A steel nose turns with a robot's column and meets an upright pin at the end of the travel. It needs a soft cap, so that ordinary contacts neither ring nor mark the steel.

All radii are from the column's axis. The nose is 48 wide and 25 high; it leaves its foot at radius 273 and ends at 310. The pin is 35 across, and touches either flank at a radius of 288 to 300, at up to 0.65 m/s. In a full crash the steel behind the cap takes the load, and the cap may be spoilt.

A fixed wall stands at radius 329. There is 35 free below the nose's middle and 45 above it. Expect grit and gear oil, at 10 to 40 °C. Yearly need: 2,000.

This is a thick rubber cap with a blind pocket. NBR stands gear oil, and compression moulding forms the cap in one piece.

The pocket is 37 deep, the nose's full length. Its mouth is 51 x 28, which leaves 1.5 all round for adhesive. A draft of 2° narrows it to about 48.4 x 25.4 at the bottom, so the tip of the nose centres the cap.

Outside, the cap is 68 x 48 at the mouth and 50 long. That puts 8.5 mm of rubber on each flank, where the pin strikes, 10 above and below, and 13 ahead of the tip. It ends at radius 323, 6 short of the wall, and its half height of 24 stays inside the 35 below.

The long edges are rounded to 18 and the front rim to 15. The pin then finds no sharp corner to tear, and the cap leaves its mould easily.

The part in CadQuery (millimetres):

```python
"""Dog buffer: the cap on the nose of the stop dog.

The origin is the middle of the cap's mouth, at radius 273; z points away from the column's axis, x across the nose and y up.
"""

import cadquery as cq

DRAFT = 2
DOG_R, DOG_W, DOG_T, DOG_CAP = (211, 245, 310), 48, 25, (273, 323, 68, 48)  # the cap: from, to, across, high


def dog_buffer_room():
    """The pocket that takes the dog's nose."""
    return cq.Workplane("XY").rect(DOG_W + 3, DOG_T + 3).extrude(DOG_R[2] - DOG_CAP[0], taper=DRAFT)


start, end, width, height = DOG_CAP
buffer = (
    cq.Workplane("XY")
    .placeSketch(cq.Sketch().rect(width, height).vertices().fillet(18))
    .extrude(end - start, taper=DRAFT)
    .faces(">Z")
    .edges()
    .fillet(15)
    .cut(dog_buffer_room())
)

result = buffer
```
